- An open base on which a 240 g plush dog stands in the shop, and which a card kennel drops over from above.
- Datum: the outside of the tray's front wall; heights from the table.
- The kennel's front wall crosses the tray at 72 mm. Behind it there is room for another 74 mm of length.
- Inside, the kennel is 128.4 mm wide. Its front wall has a notch at each lower corner, 7 mm wide from the outer side and 45 mm high, for the tray's side walls to pass.
- The paws need 108 mm of length from 9 mm on, and 90 mm of width.
- A support 32 mm wide and 40 mm long is glued to the floor from 9 mm on.
- It ships flat and is set up by hand, without glue at the corners. Edges that a child touches should not be raw card where this can be avoided.
- 150,000 a year.

I cut the tray from one sheet of 0.8 mm fluted card, so it ships flat and needs no second piece.

It is 127 mm wide, 1.4 mm less than the kennel's inside, and 144 mm long, with 72 mm on each side of the kennel's front wall. The walls are 40 mm high and pass under the 45 mm notches.

The end walls carry 14 mm ears that turn in along the sides. Each side wall then rolls over its ears and ends 1.8 mm above the floor. Left at that, nothing holds the rolls down, at the sides or at the front: the card springs back and the ears come free. So the linings have tabs 2.6 mm long on their free edges, two of 15 mm width on each side and one of 8 mm on each part of the front. They spring into slots in the floor, 2 mm wide from the crease inward and 1 mm longer than the tab is wide, and end level with the floor's underside. These lock the corners without glue. The roll also puts a folded edge on top where hands reach. A rolled side is 3.6 mm thick, well inside the 7 mm notch, and leaves about 120 mm between the sides for the paws.

The front wall is rolled too, except at a small gable 28 mm wide and 7 mm high. The rear wall is hidden in the kennel, so it stays single and saves card.

The part in build123d (millimetres):

```python
"""Tray. x = 0 is its middle and z = 0 the table; y = 0 is the front crease, 1.8 mm behind the outside of the front wall."""

import math
from build123d import *

CARD, CARD_RADIUS, RELIEF = 0.8, 1, 1.5  # F flute
TRAY_WIDTH, TRAY_HEIGHT, TRAY_OUT = 127, 40, 72
TRAY_IN, FLAP = 72, 14
GABLE_X, GABLE_WIDTH, GABLE_HEIGHT = -31, 28, 7
TAB_LENGTH, SIDE_TAB, FRONT_TAB = 2.6, 15, 8  # from the linings' free edges to the floor's underside
SLOT_WIDTH, SLOT_PLAY = 2, 0.5  # the play is at each end of a tab


def oblong(width, height, taper=0):
    return [(0, 0), (width, 0), (width - taper, height), (taper, height)]


def setback(angle):
    """From the outer corner to where a fold of that angle begins."""
    return (CARD + CARD_RADIUS) * math.tan(math.radians(angle / 2))


def steps(middles, width, level, reach):
    """Square steps along an edge at y = level, out to reach: the outline of tabs or of slots."""
    return [(x + way * width / 2, y) for x in middles for way, y in ((-1, level), (-1, reach), (1, reach), (1, level))]


def tray_panels():
    """The sides roll over the ears of the end walls. Tabs in the floor's slots hold the rolls down, which locks the corners without glue."""
    s = setback(90)
    wide, long, high = TRAY_WIDTH - 2 * s, TRAY_OUT + TRAY_IN - 2 * s, TRAY_HEIGHT - 2 * s
    end, tall = wide - 2 * (CARD + 0.1), high - CARD
    tabbed = lambda width, tab, middles: [*oblong(width, tall)[:3], *steps(middles, tab, tall, tall + TAB_LENGTH)[::-1], (0, tall)]
    lining = lambda start, stop, tab, middles: (start, high, 0, stop - start, 180, (tabbed(stop - start, tab, middles), []))
    ear = (oblong(high - 2 * RELIEF, FLAP, 3), [])
    ears = [(0, RELIEF, 90, high - 2 * RELIEF, 90, ear), (end, high - RELIEF, -90, high - 2 * RELIEF, 90, ear)]
    quarters = (long / 4, 3 * long / 4)
    side = (oblong(long, high), [lining(0, long, SIDE_TAB, quarters)])
    peak = end / 2 - GABLE_X  # the front wall's x runs against the tray's
    left, right = peak - GABLE_WIDTH / 2, peak + GABLE_WIDTH / 2
    parts = [(RELIEF, left - CARD), (right + CARD, end - RELIEF)]  # of the front's lining, beside the gable
    front_slots = steps([(end - a - b) / 2 for a, b in parts[::-1]], FRONT_TAB + 2 * SLOT_PLAY, 0, SLOT_WIDTH)
    side_slots = [(x, y) for y, x in steps(quarters, SIDE_TAB + 2 * SLOT_PLAY, wide / 2, wide / 2 - SLOT_WIDTH)]
    front = ([(0, 0), (end, 0), (end, high), (right, high), (right, high + s), (peak, high + s + GABLE_HEIGHT), (left, high + s), (left, high), (0, high)],
             [*ears, *(lining(a, b, FRONT_TAB, [(b - a) / 2]) for a, b in parts)])
    return ([(-wide / 2, 0), *front_slots, (wide / 2, 0), *side_slots, (wide / 2, long), (-wide / 2, long), *((-x, y) for x, y in side_slots[::-1])],
            [(end / 2, 0, 180, end, 90, front), (-end / 2, long, 0, end, 90, (oblong(end, high + s), ears)),
             (wide / 2, long, -90, long, 90, side), (-wide / 2, 0, 90, long, 90, side)])


def folded(panel):
    outline, folds = panel
    crease = Axis((0, 0, CARD + CARD_RADIUS), (1, 0, 0))
    with BuildPart() as card:
        with BuildSketch():
            Polygon(*outline, align=None)
        extrude(amount=CARD, dir=(0, 0, 1))
        for x, y, bearing, width, angle, flap in folds:
            edge = Pos(x, y) * Rot(0, 0, bearing)
            add(edge * Solid.revolve(Plane.XZ * Pos(width / 2, CARD / 2) * Face.make_rect(width, CARD), angle, crease))
            add(edge * folded(flap).rotate(crease, angle))
    return card.part


panel = tray_panels()

outline, folds = panel
crease = Axis((0, 0, CARD + CARD_RADIUS), (1, 0, 0))
with BuildPart() as card:
    with BuildSketch():
        Polygon(*outline, align=None)
    extrude(amount=CARD, dir=(0, 0, 1))
    for x, y, bearing, width, angle, flap in folds:
        edge = Pos(x, y) * Rot(0, 0, bearing)
        add(edge * Solid.revolve(Plane.XZ * Pos(width / 2, CARD / 2) * Face.make_rect(width, CARD), angle, crease))
        add(edge * folded(flap).rotate(crease, angle))

result = card.part
```
